A fast gear in our servo turns freely on a slower shaft, to save an axis. Please design its pinion.

Zero is the top of the bronze bearing that it runs on. The shaft is 1.494 mm in diameter; its shoulder comes down to 1.6 mm, with a 0.2 mm fillet in the corner. From 0 to 0.5 mm the pinion carries a hardened wheel that must turn with it. That wheel's bore has nine involute slots, module 0.3 and 25°, with lands at 3.025 mm diameter and 2.51 mm across between the slots. From 0.7 to 1.4 mm the pinion drives a 27-tooth wheel with a profile shift of -0.6, at 5.4 mm centres.

The driving force at the teeth is 23 N at peak. The pinion runs at up to 4,100 rpm while the shaft does 390 the same way. It is greased at assembly. Plan on 3,000 a year.

The 5.4 mm centres leave nine teeth beside the 27-tooth wheel, with a shift of +0.6. The pinion is 1.6 mm long, so it fills the space between bearing and shoulder and passes thrust straight through.

Over the lowest 0.5 mm the teeth are shortened to 3.04 mm diameter. The wheel presses onto these stubs with 0.015 mm of interference, and the step above them stops it. A 0.1 mm chamfer starts the press.

The 1.52 mm bore gives 0.026 mm of play on the shaft and leaves 0.4 mm of metal under the roots. The shaft's fillet needs a 0.2 mm chamfer at the top of the bore. That halves the wall there, but it begins at 1.4 mm, just where the driven wheel ends.

Thin walls and small teeth call for case-hardened 16MnCr5. It is turned, reamed, countersunk, hobbed, hardened and ground.

The model, in FreeCAD:

```python
"""Second pinion."""

import math

import FreeCAD as App
import Part
from FreeCAD import Vector


class Gear:
    def __init__(self, teeth, shift, face, backlash):
        self.teeth = teeth
        self.shift = shift
        self.face = face
        self.backlash = backlash


MODULE = 0.3
PRESSURE_ANGLE = 25
SHIFT = 0.6
FREE, CLOSE, MATCHED = 0.015, 0.008, 0.006  # off the thickness of a gear's teeth, for backlash
TOPPING = 0.12  # off the pinions' diameter, so that their teeth keep a land
WHEEL_GAP = 0.2
FIRST_WHEEL_Z = -0.3
FIRST_WHEEL = Gear(21, -SHIFT, 0.5, FREE)
SECOND_WHEEL = Gear(28, -SHIFT, 0.5, FREE)
MIDDLE_WHEEL = Gear(27, -SHIFT, 0.7, FREE)
LAST_WHEEL = Gear(28, -SHIFT, 1.8, CLOSE)
OUTPUT_WHEEL = Gear(28, -SHIFT, 3.3, MATCHED)
WHEELS = [FIRST_WHEEL, SECOND_WHEEL, MIDDLE_WHEEL, LAST_WHEEL, OUTPUT_WHEEL]
WHEEL_Z = [FIRST_WHEEL_Z + sum(w.face + WHEEL_GAP for w in WHEELS[:k]) for k in range(len(WHEELS))]
SECOND_PINION = Gear(9, SHIFT, WHEEL_Z[3] - WHEEL_Z[1], FREE)
STUB_CUT = 0.25  # off a pinion's teeth where its wheel is pressed on
STUB_CHAMFER = 0.1
SHAFT_BUSH_BORE = 1.5
FOOT_FILLET = 0.2  # in the corner under the shaft's shoulder, and cleared by a chamfer in this pinion's bore
IDLER_PLAY = 0.02


def polar(r, angle):
    return Vector(r * math.cos(math.radians(angle)), r * math.sin(math.radians(angle)), 0)


def tip_d(gear):
    return MODULE * (gear.teeth + 2 + 2 * gear.shift) - (TOPPING if gear.shift > 0 else 0)


def root_d(gear):
    return MODULE * (gear.teeth - 2.5 + 2 * gear.shift)


def stub_d(pinion):
    return tip_d(pinion) - 2 * STUB_CUT


def half_tooth(gear, r):
    """Half the angle that an involute tooth spans at radius r."""
    alpha = math.radians(PRESSURE_ANGLE)
    pitch_d = MODULE * gear.teeth
    thickness = MODULE * (math.pi / 2 + 2 * gear.shift * math.tan(alpha)) - gear.backlash
    roll = math.acos(min(pitch_d / 2 * math.cos(alpha) / r, 1))
    return math.degrees(thickness / pitch_d + math.tan(alpha) - alpha - math.tan(roll) + roll)


def gear_outline(gear):
    """Involute spur teeth, with one tooth on +X."""
    root, tip, pitch = root_d(gear) / 2, tip_d(gear) / 2, 360 / gear.teeth
    base = MODULE * gear.teeth / 2 * math.cos(math.radians(PRESSURE_ANGLE))
    radii = [base + (tip - base) * share for share in (0, 0.1, 0.3, 0.6, 1)]
    foot, crest = half_tooth(gear, base), half_tooth(gear, tip)

    def arc(r, start, end):
        return Part.Arc(polar(r, start), polar(r, (start + end) / 2), polar(r, end)).toShape()

    edges = []
    for k in range(gear.teeth):
        middle = k * pitch
        flanks = []
        for side in (-1, 1):
            line = Part.LineSegment(polar(root, middle + side * foot), polar(base, middle + side * foot))
            spline = Part.BSplineCurve()
            spline.interpolate([polar(r, middle + side * half_tooth(gear, r)) for r in radii])
            flanks.append([line.toShape(), spline.toShape()])
        edges += flanks[0]
        edges.append(arc(tip, middle - crest, middle + crest))
        edges += reversed(flanks[1])
        edges.append(arc(root, middle + foot, middle + pitch - foot))
    return Part.Face(Part.Wire(edges))


def stubbed_teeth(wheel, gear):
    """A pinion's teeth, shortened where the wheel sits."""
    stub, tip = stub_d(gear) / 2, tip_d(gear)
    teeth = gear_outline(gear).extrude(Vector(0, 0, gear.face))
    ring = Part.makeCylinder(tip, wheel.face)
    ring = ring.cut(Part.makeCone(stub - STUB_CHAMFER, stub, STUB_CHAMFER))
    ring = ring.cut(Part.makeCylinder(stub, wheel.face - STUB_CHAMFER, Vector(0, 0, STUB_CHAMFER)))
    # The ring's seam lies between two teeth, so that it splits no face
    ring.rotate(Vector(0, 0, 0), Vector(0, 0, 1), 180 / gear.teeth)
    return teeth.cut(ring)


def idler_pinion(wheel, gear, bore):
    hole = Part.makeCylinder((bore + IDLER_PLAY) / 2, gear.face)
    return stubbed_teeth(wheel, gear).cut(hole)


pinion = idler_pinion(SECOND_WHEEL, SECOND_PINION, SHAFT_BUSH_BORE)
bore_r = (SHAFT_BUSH_BORE + IDLER_PLAY) / 2
chamfer = Part.makeCone(bore_r, bore_r + FOOT_FILLET, FOOT_FILLET, Vector(0, 0, SECOND_PINION.face - FOOT_FILLET))

result = pinion.cut(chamfer)
Part.show(result)
```
